We need a seal between a small sanitiser pump and the 2 mm plastic wall it is screwed to. The pump's head is on the wet side; its motor reaches through the wall to the electronics. Drips of alcohol hand rub must not follow it.

About the motor's axis: the motor is 28 mm in diameter and the wall's hole is 29 mm. The pump's flange is a 40 mm disc with two ears 10 mm wide, 58.5 mm over their round ends. Two M3 screws, 48.5 mm apart, pull the flange toward the wall. The flange is thin plastic, so the seal must close under a light squeeze. There is no pressure, only drips. Quantity: five a year.

Drips without pressure and a thin flange call for something soft, so I use closed-cell foam: it doesn't soak through, and it closes under little force. It is 3 mm thick and is screwed down to 2 mm, a squeeze of a third.

The outline copies the flange, ears included, so the flange is carried evenly and doesn't bend at its screws. The bore is 28 mm, the motor's own size. The foam therefore hugs the motor and covers the 0.5 mm gap round it in the wall. Between the wall's hole and the foam's rim a band 5.5 mm wide does the sealing. The screws pass through 2 mm holes. The flange's own 3.4 mm would leave 0.2 mm open round each screw, so alcohol that creeps under a head could follow the thread through the wall to the electronics. 2 mm is less than the thread's 2.4 mm core, so the foam grips the screws and closes this way too.

It is laser-cut from flat sheet, which needs no die.

The part in CadQuery (millimetres):

```python
"""Dose gasket. Foam between the dose pump and the splash wall; it hugs the motor."""

import cadquery as cq

DOSER_GASKET_T = 3
DOSER_GASKET_HOLE = 2  # less than the core of an M3 thread, so that the foam grips the screws
DOSER_EARS = 48.5
DOSER_FLANGE_D = 40
DOSER_EAR_W = 10
DOSER_MOTOR_D = 28


def doser_flange(screw_hole, thickness):
    return (
        cq.Workplane("XY")
        .slot2D(DOSER_EARS + DOSER_EAR_W, DOSER_EAR_W)
        .extrude(thickness)
        .union(cq.Workplane("XY").circle(DOSER_FLANGE_D / 2).extrude(thickness))
        .cut(
            cq.Workplane("XY")
            .rarray(DOSER_EARS, 1, 2, 1)
            .circle(screw_hole / 2)
            .extrude(thickness)
        )
    )


gasket = doser_flange(DOSER_GASKET_HOLE, DOSER_GASKET_T).cut(
    cq.Workplane("XY").circle(DOSER_MOTOR_D / 2).extrude(DOSER_GASKET_T)
)

result = gasket
```
